Once a stator slot is wound, something has to shut its mouth and keep the wires off the steel and away from the spinning rotor. The slot is already lined on its sides and outer end. From the motor's axis: the rotor's surface is at 12.1 mm, the slot mouth is 1.2 mm wide, and the lined space starts at 13.5 mm, where it is 2.1 mm wide, and widens to 3.0 mm at 16 mm. The stack is 40 mm long and its liners stand 2.5 mm past each end. The supply is 325 V DC, and the winding may reach 145 °C before it trips. Production uses 27,000 a year.

A flat strip would close the mouth but leave a seam along each edge, and through it a very short path from wire to tooth. I fold the strip into a U instead. Its back spans the mouth, and its legs run 2.5 mm up inside the liner, so any path round the edge is at least that long.

The material is 0.2 mm PET film faced with aramid, for class F heat. It is cut, folded warm and slid in from the end of the stack. The back is wider than the 1.2 mm mouth, so it cannot fall through to the rotor, and the slot's widening sides hold the legs.

At 45 mm it is as long as the liners and protects the wires over the same 2.5 mm at both ends. Varnish locks it.

The part in FreeCAD (millimetres):

```python
"""Slot wedge. Shuts the slot's mouth, and keeps the wires off the teeth and out of the running gap."""

import FreeCAD as App
import Part
from FreeCAD import Vector
from math import cos, radians, tan

SHEET_T = 0.5
SHEETS = 80
STACK_L = SHEETS * SHEET_T
SLOTS, TOOTH_W = 18, 2.2
SLOT_START = 13.5
FILM_T, CUFF = 0.2, 2.5
WEDGE_LEG = 2.5  # the wedge is a U inside the liner, and laps both its legs this far
SLOT_LEAN = 180 / SLOTS


def slot_half_width(u, inset=0):
    """Half the width of the slot on +x, at u from the axis; the teeth are parallel."""
    return u * tan(radians(SLOT_LEAN)) - (TOOTH_W / 2 + inset) / cos(radians(SLOT_LEAN))


LINER_L = STACK_L + 2 * CUFF
WEDGE_END = SLOT_START + WEDGE_LEG
WEDGE_R = FILM_T  # inside its two folds


def wedge_section(inset=0):
    """The inner end of the lined slot, as far as the wedge's legs reach, less inset on its three closed sides."""
    start = SLOT_START + inset
    near, far = slot_half_width(start, FILM_T + inset), slot_half_width(WEDGE_END, FILM_T + inset)
    outline = Part.makePolygon([
        Vector(start, -near, 0),
        Vector(WEDGE_END, -far, 0),
        Vector(WEDGE_END, far, 0),
        Vector(start, near, 0),
        Vector(start, -near, 0),
    ])
    section = Part.Face(outline).extrude(Vector(0, 0, LINER_L))
    folds = [e for e in section.Edges
             if abs(e.Length - LINER_L) < 1e-4 and abs(e.CenterOfMass.x - start) < 1e-4]
    return section.makeFillet(WEDGE_R + FILM_T - inset, folds)


wedge = wedge_section().cut(wedge_section(FILM_T))

result = wedge
Part.show(result)
```
